Battery leads in a tug pass from the battery bay to the electronics through a short ribbed hose, and this part holds the hose in place while a removable panel is lifted away. The hose runs fore and aft, its centre 27 mm above the deck and 19.5 mm out over the open bay, measured from the deck's edge. That edge is rounded, so the deck is flat only from 14 mm in. The ribs are 40 mm in diameter, the grooves between them 34 mm and 3 mm wide. The hose is laid in from above. Fitters may tug the leads with 50 N. The panel stands 4 mm behind and the first battery 18 mm ahead. 1,000 a year, under a hood, in damp air.

A single upright sheet does both jobs: it carries the hose from below and, sitting in a groove, stops it sliding. The groove is 3 mm wide, so I use 2 mm S235, laser-cut and without a bend, welded upright on the deck.

The sheet is 18 mm high and 103 mm long. It overhangs the bay by 38 mm to reach past the hose's centre, and stands on the flat deck for the last 51 mm.

Its notch is an arc of 34.6 mm diameter about the hose's centre, 0.6 more than the groove. As the sheet ends 9 mm below that centre, the notch is open upward and the hose drops in.

A 50 N pull downward acts 33.5 mm from the flat deck: 1,675 N mm / 108 mm³ = 16 MPa. A tug along the hose is the harder case, as it bends the sheet across its 2 mm: 1,675 N mm / 12 mm³ = 140 MPa, still below the 235 MPa at which S235 yields. The upper outboard corner and the lower one over the bay are rounded.

CAD program (CadQuery, mm):

```python
"""Hose saddle. Stands on the deck and takes the cable hose between two ribs.

Drawn lying flat: x runs outboard from the tug's middle, with the deck's edge at x = 230;
y is the height above the floor, with the deck at y = 410; z is the sheet's thickness.
"""

import cadquery as cq

THIN = 2
DECK_Z = 410
HOSE_AT = (210.5, 104.5, 437)
HOSE_D = 40
HOSE_RIB = 3
SADDLE_SPAN = (192, 295)
SADDLE_TOP = 428

(inner, outer), (x, _, z) = SADDLE_SPAN, HOSE_AT
hose = cq.Workplane("XY").moveTo(x, z).circle((HOSE_D - 2 * HOSE_RIB + 0.6) / 2).extrude(THIN)
saddle = (
    cq.Workplane("XY", origin=(inner, DECK_Z, 0))
    .box(outer - inner, SADDLE_TOP - DECK_Z, THIN, centered=False)
    .edges("|Z and <X and <Y")
    .fillet(3)
    .edges("|Z and >X and >Y")
    .fillet(6)
    .cut(hose)
)

result = saddle
```
